Two springs in a pipette's barrel need a seat that also keeps the piston's O-ring in place beneath them. With z = 0 at a shoulder in the barrel's 14.7 mm bore, a lead-in cone narrows from 13.0 mm there to 12.3 mm at z = -1, and the O-ring and the seal lip inside it, 9.9 mm across, must stay below that level; a 9 mm piston slides through the middle and must touch neither seat nor spring. The return spring, 10.2 mm inside and 11.6 mm outside, ends at z = 0.8, the blow-out spring, 12.4 and 14.2 mm, ends at z = 1.8, and together they press with up to 9.0 + 11.2 = 20 N; 30,000 a year are needed, autoclaved at 121 °C.

Left open, the lead-in cone would let the O-ring creep upward and lose its squeeze. A nose under the washer, 1 mm deep and 12.1 mm across at its end, fills the cone and keeps the ring on the full bore.

The upper side has two levels. The return spring stands in a recess 12.1 mm wide, which keeps it 0.6 mm from the piston when centred and about 0.3 mm when pushed to one side. The surrounding rim is 1 mm higher and seats the larger blow-out spring. The 9.3 mm bore leaves the piston 0.15 mm all round.

The washer is injection moulded in PPS-GF40, which keeps its shape under spring load in the autoclave. The load itself is light: 20 N on about 26 mm² of shoulder is 0.8 MPa. The gate sits on a flat at the rim's edge, where its remnant stays clear of the barrel's bore and off the seats.

The model, in FreeCAD:

```python
"""Seal washer. Its nose keeps the O-ring below the lead-in; its rim holds the return spring clear of the piston, and seats the blow-out spring."""

from math import radians, tan
import FreeCAD as App
import Part
from FreeCAD import Vector

play = 0.1
gate_room = 0.6
piston_d = 9
gland_d = 12.3
entry_h, entry_angle = 1, 20  # lead-in of the O-ring's bore, ISO 3601-2
entry_w = entry_h * tan(radians(entry_angle))
washer_t = 0.8
washer_d = 14.6
rim_h = 1
guide_d = 12.1


def profile(points):
    """Half section through (radius, height) points."""
    corners = [Vector(r, 0, z) for r, z in points]
    return Part.Face(Part.makePolygon(corners + corners[:1]))


bore, nose, top = piston_d / 2 + 0.15, gland_d / 2 - play, washer_t + rim_h
washer = profile([
    (bore, -entry_h), (nose, -entry_h), (nose + entry_w, 0), (washer_d / 2, 0),
    (washer_d / 2, top), (guide_d / 2 + play, top), (guide_d / 2, washer_t), (bore, washer_t),
]).revolve(Vector(0, 0, 0), Vector(0, 0, 1), 360)
flat_x = washer_d / 2 + play - gate_room
washer = washer.cut(Part.makeBox(
    washer_d, 2 * washer_d, 4 * top, Vector(flat_x, -washer_d, -2 * top)))  # flat for the gate

result = washer
Part.show(result)
```
